At one front corner of a robot vacuum a small brush sweeps dirt out of room corners. This part joins its bristles to the gearmotor's shaft.

- Datum: shaft axis, heights above the floor (mm).
- Shaft: 5 across with two flats 3.95 apart, from 6.4 up to 15.2, with an M2.5 thread in its end. A screw with a head 5 across and 2.1 high, and a washer 6 across and 0.5 thick, come from below.
- The robot's underside lies at 11 or higher; the shaft comes through a 10 mm hole in it.
- Bristles: three nylon tufts at 120°, each with a round foot 3 across and 9 long. The foot starts 21 from the axis, and the tips sweep a radius of 73.
- 180 rpm; torque 0.04 N·m, and 0.15 when jammed.
- It hits chair legs and skirting all day, on wet and dry floors.
- 100,000 a year.

Chair legs decide the material. TPU arms bend aside and spring back where a rigid arm would snap or mark the furniture. The hub is injection moulded over the three tufts, which holds them without glue or staples.

Each arm is 5.6 mm thick and ends 30 mm from the axis. That leaves 1.3 mm of TPU round the tuft's foot along its whole 9 mm.

The body is 24 mm across and lies between 3.5 and 10.3, so it clears the underside by 0.7 mm. Its lower edge is sloped. A ring-shaped recess from above avoids a thick lump of material. A central boss of 8.4 mm rises to 15 inside the hole and gives the flats more than 8 mm of grip. A jam then presses on them with about 6 MPa on average, which is a fair load for TPU and worth a test. Screw and washer sit in a 6.4 mm counterbore, clear of the floor.

The part in CadQuery (millimetres):

```python
"""Brush hub."""

import math
import cadquery as cq

DRAFT = 0.6
Z_BRUSH_END = 6.4


def spun(profile):
    """The (r, z) profile revolved about an upright axis."""
    return cq.Workplane("XZ").polyline(profile).close().revolve(360, (0, 0), (0, 1))


hub = spun([(0, 3.5), (9, 3.5), (12, 6), (12, 10.3), (0, 10.3)])

arm = (
    cq.Workplane("YZ", origin=(9, 0, 7.2))
    .circle(5.6 / 2)
    .extrude(21)
    .faces(">X")
    .workplane()
    .hole(3, 9)
)
for angle in (0, 120, 240):
    hub = hub.union(arm.rotate((0, 0, 0), (0, 0, 1), angle))

slope = 4 * math.tan(math.radians(2))
pocket = spun([(4.5, 10.4), (10, 10.4), (10 - slope, 6.4), (4.5 + slope, 6.4)])

boss = spun([(0, 9), (4.2 + 6 * math.tan(math.radians(DRAFT)), 9), (4.2, 15), (0, 15)])

# drive flats
flats = (
    cq.Workplane("XY", origin=(0, 0, 6))
    .circle(5 / 2)
    .extrude(9.1)
    .intersect(cq.Workplane("XY", origin=(0, 0, 6)).rect(4, 6).extrude(9.1))
)

bore = cq.Workplane("XY", origin=(0, 0, 3)).circle(6.4 / 2).extrude(Z_BRUSH_END - 3)

result = hub.cut(pocket).union(boss).cut(flats).cut(bore)
```
